A toy robot's left shin is a housing that slides 6 mm fore and aft with its foot. Coordinates are x to the rear, y = 0 at the robot's middle with this leg toward −y, and z up from the floor. The driven slider offers a round post, 5.5 mm across, along y at x = −2, z = 63 mm; it ends at y = −42 mm and takes a 2.6 mm screw. The foot's top edge is at z = 39 mm, with a lip inside it up to 41 mm that runs from about x = −43 to 40 mm and out to y = −56 mm. A fixed gearbox case stands at x = −20.5 to 17 mm and reaches y = −34 mm with its screws; round the post the slider reaches y = −40 mm. A fixed keel has its side at y = −8 mm, and the torso's underside is at z = 77.5 mm. A held foot loads the leg with 21 N along x at mid-stroke, and with more near the stroke's ends. Finger gaps must be under 5 or at least 12 mm. Yearly need: 100,000.

The housing mostly has to look solid while it clears a fixed case inside it. It is a 1.5 mm ABS shell, open toward the robot's middle and drafted 1.5° toward its outer side.

The shin narrows upward. Near the top, its front and rear walls would strike the case as the leg slides 6 mm each way. I therefore cut them away above z = 48 mm, from the open side out to y = −35.5 mm. Below the cut they stay more than 12 mm from the case. The inner edge at y = −9 mm leaves 1 mm to the keel.

At the hip, a socket 1 mm deep and 5.8 mm across locates the post. The screw bears on a 1.6 mm seat at the bottom of a counterbore, inside a raised ring. The lower edge drops over the foot's lip, which keeps it from turning about the screw and from going inward, so one screw is enough. Outward, the screw alone holds it. A band 1.4 mm proud runs round the shin and dips round the hip. If it were solid, the wall there would be 2.9 mm thick: it would cool about 3.7 times as long as 1.5 mm, and might sink or warp. I therefore core the inside out 1.4 mm deeper behind the band, up to 1.5 mm below its upper edge, so the wall stays 1.5 mm thick and steps outward. Under the core a ledge stays against the foot's lip. It is 1 mm high at the open side and, through the core's draft, 2 mm at the outer wall; there it may still sink a little. So may the raised ring at the hip, the thickest place left: it stands about 1.4 mm proud of the 1.5 mm wall and isn't cored, which makes 2.9 mm under its crown.

The model, in CadQuery:

```python
"""Left leg."""

import math
import cadquery as cq

THIN = 1.5
RIB = 1.2
DRAFT, BORE_DRAFT = 0.8, 0.6
RUN = 0.3  # by which the hip's socket is wider than the post
LEFT, RIGHT = -1, 1
SIDES = (LEFT, RIGHT)
CLEAR = 2.9
BOSS = 5.5
WELL = 5.6
SEAT = 1.6
TUBE = WELL + 2 * RIB
LEG_GAP, LEG_DRAFT = 9, 1.5
ANKLE_Z = 39
BAND_Z = 53.5
SLOT_Z = 48
LEG_TOP = 76.5
SHIN = [(33, -47, 43, 59), (44, -43.5, 40.2, 56.3), (54, -40, 37, 54), (63, -36.5, 33.5, 52.3), (71, -31.5, 28.5, 50.8), (79, -23, 20, 49)]
SHIN_FULL = 3.6
BAND_T = 1.4
LEDGE = 1  # height, at the open side, of what stays against the foot's lip
LEG_SLOT = 35.5
HIP, HIP_RING, HIP_TILT, HIP_Y = (-2, 63), 10, 11, 52.3
HIP_POST = 42
Y = cq.Vector(0, 1, 0)


def sin(degrees):
    return math.sin(math.radians(degrees))


def cos(degrees):
    return math.cos(math.radians(degrees))


def tan(degrees):
    return math.tan(math.radians(degrees))


def brick(x, y, z):
    """A plain box between the limits x, y and z."""
    x, y, z = sorted(x), sorted(y), sorted(z)
    return cq.Solid.makeBox(x[1] - x[0], y[1] - y[0], z[1] - z[0], cq.Vector(x[0], y[0], z[0]))


def post(at, way, d, length, draft=DRAFT):
    """A round post or core pin, d across where it starts, that widens along its way by the draft."""
    if draft:
        return cq.Solid.makeCone(d / 2, d / 2 + length * tan(draft), length, at, way)
    return cq.Solid.makeCylinder(d / 2, length, at, way)


def well(at, way, deep=60):
    """A screw's clearance hole through a seat that starts at at, and the counterbore behind it."""
    hole = cq.Workplane(obj=post(at - way * 2, way, CLEAR, SEAT + 3, 0))
    return hole.union(post(at + way * SEAT, way, WELL, deep, BORE_DRAFT))


def boot_section(z, toe, heel, side, full):
    """A level outline of the left leg: square-shouldered, with draft toward the outer side, and straight inside."""
    middle, half, inner = (toe + heel) / 2, (heel - toe) / 2, LEG_GAP - 5
    points = []
    for a in range(0, 181, 10):
        reach = (abs(cos(a)) ** full + abs(sin(a)) ** full) ** (-1 / full)
        out = reach * sin(a) * (side - inner)
        points.append(cq.Vector(middle + reach * cos(a) * (half - out * tan(LEG_DRAFT)), -inner - out, z))
    tangents = [cq.Vector(-tan(LEG_DRAFT), s, 0) for s in SIDES]
    curve = cq.Edge.makeSpline(points, tangents=tangents, parameters=list(range(len(points))))
    return cq.Wire.assembleEdges([curve, cq.Edge.makeLine(points[-1], points[0])])


def boot(rows, full, grow=0.0):
    """A loft through the rows, grown square to its skin."""
    wires = []
    for k, (z, *edges) in enumerate(rows):
        below, above = rows[max(k - 1, 0)], rows[min(k + 1, len(rows) - 1)]
        steep = [min(math.hypot(1, (b - a) / (above[0] - below[0])), 2.2) for a, b in zip(below[1:], above[1:])]
        wires.append(boot_section(z, *(edge + way * grow * s for edge, way, s in zip(edges, (-1, 1, 1), steep)), full))
    return cq.Workplane(obj=cq.Solid.makeLoft(wires))


def level(z, fall=0.0):
    """All above the height z at the leg's inner edge; the plane falls toward the outer side by that angle, for draft."""
    return brick((-100, 100), (-100, 20), (0, 100)).moved(cq.Location((0, -LEG_GAP, z), (fall, 0, 0)))


def outside_gap():
    return brick((-100, 100), (-100, -LEG_GAP), (0, 100))


def leg_slot():
    """The open top of the leg, through which the gearbox case and the slider come down."""
    return (
        cq.Workplane("YZ")
        .polyline([(0, SLOT_Z), (-LEG_SLOT, SLOT_Z + 0.5), (-LEG_SLOT - 1.5, 90), (0, 90)])
        .close()
        .extrude(70, both=True)
    )


hip = cq.Vector(HIP[0], -HIP_POST, HIP[1])
hip_axis = cq.Vector(0, -cos(HIP_TILT), sin(HIP_TILT))
hip_ring = cq.Solid.makeTorus(HIP_RING, 2, cq.Vector(HIP[0], -HIP_Y, HIP[1]) - hip_axis * 0.6, hip_axis)
around_hip = cq.Vector(HIP[0], -30, HIP[1])

room = boot(SHIN, SHIN_FULL, -THIN).cut(post(hip + Y, -Y, TUBE + 0.6, 15))

# band, dipping round the hip
band = (
    boot(SHIN, SHIN_FULL, BAND_T)
    .cut(level(BAND_Z, BORE_DRAFT))
    .cut(post(around_hip, -Y, 2 * HIP_RING + 9, 40))
)

# keeps the wall THIN behind the band
behind_band = (
    boot(SHIN, SHIN_FULL, BAND_T - THIN)
    .cut(level(BAND_Z - THIN, BORE_DRAFT))
    .cut(post(around_hip, -Y, 2 * HIP_RING + 9 + 2 * THIN, 40))
    .intersect(level(ANKLE_Z + LEDGE, -BORE_DRAFT))
)

leg = (
    boot(SHIN, SHIN_FULL)
    .union(band)
    .union(hip_ring)
    .cut(room)
    .intersect(level(ANKLE_Z, BORE_DRAFT))
    .intersect(outside_gap())
    .cut(behind_band)
    .cut(level(LEG_TOP + 0.3, BORE_DRAFT))
    .cut(leg_slot())
    .cut(well(hip, -Y, 20))
    .cut(post(hip, Y, BOSS + RUN, 2))
)

result = leg
```
